- One of two folding blades of a 762 mm propeller that turns anticlockwise, seen from above, on a spraying drone.
- Datum: the blade's pivot, 36 mm from the rotor's axis.
- Pivot: a fixed steel bush of 8 mm diameter. The hub's gap is 10 mm high, of which washers and a friction spring take 1.7 mm.
- The hub's central post is 26 mm wide and begins 12 mm from the pivot. The blade must swing back by 90° either way.
- Lift for each blade: 29 N at 2,600 rpm in hover, 72 N at 4,100 rpm.
- At full throttle the root bears about 1.9 kN of pull and 2 N m of upward bending.
- Spray, sun and knocks from crops.
- 1,600 a year.

A twisted aerofoil needed 1,600 times a year repays a mould. PA6-GF30 is tough enough for knocks and stiff enough for a thin blade.

The blade reaches 345 mm from its pivot. It is 59 mm wide near the root and 28 mm at the tip. Its pitch falls from 16° to 7.5°, since the tip moves faster. Camber is 5 %, and edges are kept to 1.1 mm so that they fill.

The root is an eye 22 mm across and 8.3 mm thick, bored 8.2 mm. Pull gives 1,900 / 115 mm² = 17 MPa and bending some 13 MPa; with the grooves I estimate 34 MPa, and 52 at the worst edge. A wedge runs the eye out into the blade.

So thick an eye would form voids, so round grooves 1.7 mm deep core both faces. The lower one stops short for 90° on the blade's side, which lift stretches. Two narrow grooves core the wedge and lie along the pull.

The part in build123d (millimetres):

```python
"""Blade CCW."""

import math
from build123d import *

BLADE_L, BLADE_STATIONS, TIP_R = 345, 24, 7
BLADE_ROWS = (  # span, leading edge, trailing edge, pitch angle, thickness, camber in % of the chord; 58 N a rotor at 2,600 rpm, 145 N at full throttle
    (2, 9, -9, 0, 4.4, 0), (17, 12, -12, 2, 4.4, 0), (47, 22, -24.5, 12, 4.4, 3), (62, 26.5, -28, 15, 4.4, 4.5), (77, 30.5, -28.5, 16, 4.4, 5), (92, 30, -28, 16, 4.4, 5),
    (150, 27, -25, 13.5, 4.1, 5), (230, 22, -20, 10, 3.4, 5), (347, 15, -13, 7.5, 2.2, 5))
AEROFOIL = ((0, 0), (0.012, 0.05), (0.06, 0.48), (0.16, 0.84), (0.32, 1), (0.5, 0.89), (0.7, 0.56), (0.86, 0.22), (0.95, 0.05), (0.99, 0), (1, 0))  # chord, thickness
BLADE_EDGE_T = 1.1  # the thinnest edge that fills
BOSS_D, BOSS_H, BOSS_BORE = 22, 8.3, 8.2  # with 1.9 kN of pull and 2 N m of flap at full throttle, the root has 34 MPa, and 52 at its worst edge
BOSS_CORE_R, BOSS_CORE_W, BOSS_CORE_H = 7.5, 1.8, 1.7  # a round groove in each face keeps it from voids
BOSS_CORE_GAP = 90  # degrees: on the underside, which lift stretches, that groove leaves the blade's side whole
PAD_ROWS = ((5, 9.4, 4.05, 0), (16, 7.6, 4, 0.1), (44, 1.2, 2.5, 1))  # the wedge at the root: span, half width, half height, height of its middle
PAD_FLANK = 20
PAD_CORE, PAD_CORE_W = ((6.5, 2.7, 0.8), (34, 1.5, -2.2)), 2  # two grooves from below, which lie along the pull and run out: span, offset and floor of each end


def rounded_polygon(corners):
    """A face through corners (x, y) or (x, y, radius)."""
    face = Face(Wire.make_polygon([c[:2] for c in corners]))
    for x, y, radius in (c for c in corners if len(c) > 2):
        face = face.fillet_2d(radius, [face.vertices().sort_by_distance((x, y, 0))[0]])
    return face if face.normal_at().Z > 0 else -face


def mean_line(c, lead, trail, pitch, camber):
    """Across and up, at a share c of the chord."""
    y = lead + (trail - lead) * c
    return y, y * math.tan(math.radians(pitch)) + 4 * c * (1 - c) * (lead - trail) * camber / 100


def blade_stations():
    """The rows at even steps along the span."""
    spans = [BLADE_ROWS[0][0] + (BLADE_ROWS[-1][0] - BLADE_ROWS[0][0]) * k / (BLADE_STATIONS - 1) for k in range(BLADE_STATIONS)]
    pairs = [next((a, b) for a, b in zip(BLADE_ROWS, BLADE_ROWS[1:]) if span <= b[0]) for span in spans]
    return [tuple(u + (v - u) * (span - a[0]) / (b[0] - a[0]) for u, v in zip(a, b)) for span, (a, b) in zip(spans, pairs)]


def blade_section(span, lead, trail, pitch, thick, camber):
    """An aerofoil about an arched mean line, with a rounded trailing edge."""

    def point(c, t, side):
        y, z = mean_line(c, lead, trail, pitch, camber)
        depth = BLADE_EDGE_T + (thick - BLADE_EDGE_T) * t if 0 < c < 1 else 0
        return Vector(span, y, z + side * depth / 2)

    under = [point(c, t, -1) for c, t in AEROFOIL]
    ring = under[5:] + [point(c, t, 1) for c, t in AEROFOIL[-2:0:-1]] + under[:5]
    chords = [c for c, _ in AEROFOIL[5:] + AEROFOIL[-2:0:-1] + AEROFOIL[:6]]
    steps = [abs(b - a) ** 0.75 for a, b in zip(chords, chords[1:])]
    return Face(Wire([Edge.make_spline(ring, periodic=True, parameters=[sum(steps[:k]) for k in range(len(steps) + 1)])]))


def root_grooves():
    (x0, y0, z0), (x1, y1, z1) = PAD_CORE
    with BuildPart() as grooves:
        with BuildSketch(Plane.XY.offset(-BOSS_H / 2)):
            SlotCenterPoint(((x0 + x1) / 2, (y0 + y1) / 2), (x1, y1), PAD_CORE_W)
        extrude(amount=BOSS_H, taper=2)
        split(bisect_by=Plane((x0, 0, z0), z_dir=(z0 - z1, 0, x1 - x0)), keep=Keep.BOTTOM)
        fillet(grooves.faces().filter_by(GeomType.PLANE).sort_by(lambda f: f.normal_at().Z)[-1].edges(), 0.7)
        mirror(about=Plane.XZ)
    return grooves.part


with BuildPart() as blade:
    loft([blade_section(*row) for row in blade_stations()])
    with BuildSketch():
        lead, trail = BLADE_ROWS[-1][1:3]
        add(rounded_polygon([(0, 90), (0, -95), (BLADE_L, trail - 0.5, TIP_R), (BLADE_L, lead + 0.5, TIP_R)]))
    extrude(amount=20, both=True, mode=Mode.INTERSECT)
    with BuildSketch():
        Circle(BOSS_D / 2)
    extrude(amount=BOSS_H / 2, both=True, taper=1)
    for span, half, high, middle in PAD_ROWS:
        flat = half - high * math.tan(math.radians(PAD_FLANK))
        with BuildSketch(Plane.YZ.offset(span)):
            Polygon((half, middle), (flat, middle + high), (-flat, middle + high), (-half, middle), (-flat, middle - high), (flat, middle - high), align=None)
    loft(ruled=True)
    for side, gap in ((1, 0), (-1, BOSS_CORE_GAP)):
        with BuildSketch(Plane.XZ.rotated((0, 0, gap / 2))):
            with Locations((BOSS_CORE_R, side * BOSS_H / 2)):
                RectangleRounded(BOSS_CORE_W, 2 * BOSS_CORE_H, 0.8)
        revolve(revolution_arc=360 - gap, mode=Mode.SUBTRACT)
    add(root_grooves(), mode=Mode.SUBTRACT)
    Cylinder(BOSS_BORE / 2, 2 * BOSS_H, mode=Mode.SUBTRACT)

result = blade.part
```
